Four identical pivot hubs per sweeping robot, 800 a year. Two let the side brushes' arms swing on a horizontal 20 mm shaft. Two let the brush motors' seats swing on an upright 20 mm pin.

Each hub takes a flanged bronze bush in either end: 25 mm outside, made 0.06 mm over size for pressing, 10 mm deep, with a flange of 34 mm. The faces that the flanges bear on are 34 mm apart. The hub becomes one piece with a mild steel plate, 10 mm thick on the arms and 6 mm on the seats, which lies flush with one end. The plate's hole will be cut to suit your outside diameter.

Design for a 150 N sideways push on a brush 286 mm from the shaft, which tilts the hub with 43 N m. It works outdoors, close to wet litter.

A plain tube does this job: 38 mm outside, 24.5 mm bore, 34 mm long. What decides the material is the joint with the plate. That calls for a weld, so I turn the hub from S235 bar; a leaded free-cutting steel would machine faster but weld badly.

Welding pulls the bore out of round, so the bushes' seats are reamed after it. A bore turned to the finished 25 mm would leave no metal for that. I therefore turn it to 24.5 mm, to be reamed to 25 H7 once the plate is welded on. The 6.5 mm wall that then remains backs the pressed bushes. At 38 mm, the end face also supports the whole 34 mm flange, with its 0.5 mm chamfer outside it.

The tilting load is easy for the section: 43,000 N mm / 4,380 mm³ = 10 MPa. Bush centres 24 mm apart turn it into 1.8 kN on each bush, or 9 MPa over 20 × 10 mm of bronze. The hub is powder coated together with its plate, with the bore and the faces under the flanges masked: a coat of 0.08 mm a side would add 0.16 mm to the bushes' 0.06 mm press.

The part in CadQuery (millimetres):

```python
"""Bar hub."""

import cadquery as cq

BUSH_D = 25
BAR_HUB_X = (266, 300)
BAR_HUB_D = 38

bore = BUSH_D - 0.5  # as turned; it is reamed to BUSH_D once the plate is welded on
edge = 0.5

result = (
    cq.Workplane("XY")
    .circle(BAR_HUB_D / 2)
    .circle(bore / 2)
    .extrude(BAR_HUB_X[1] - BAR_HUB_X[0])
    .faces("|Z")
    .edges()
    .chamfer(edge)
)
```
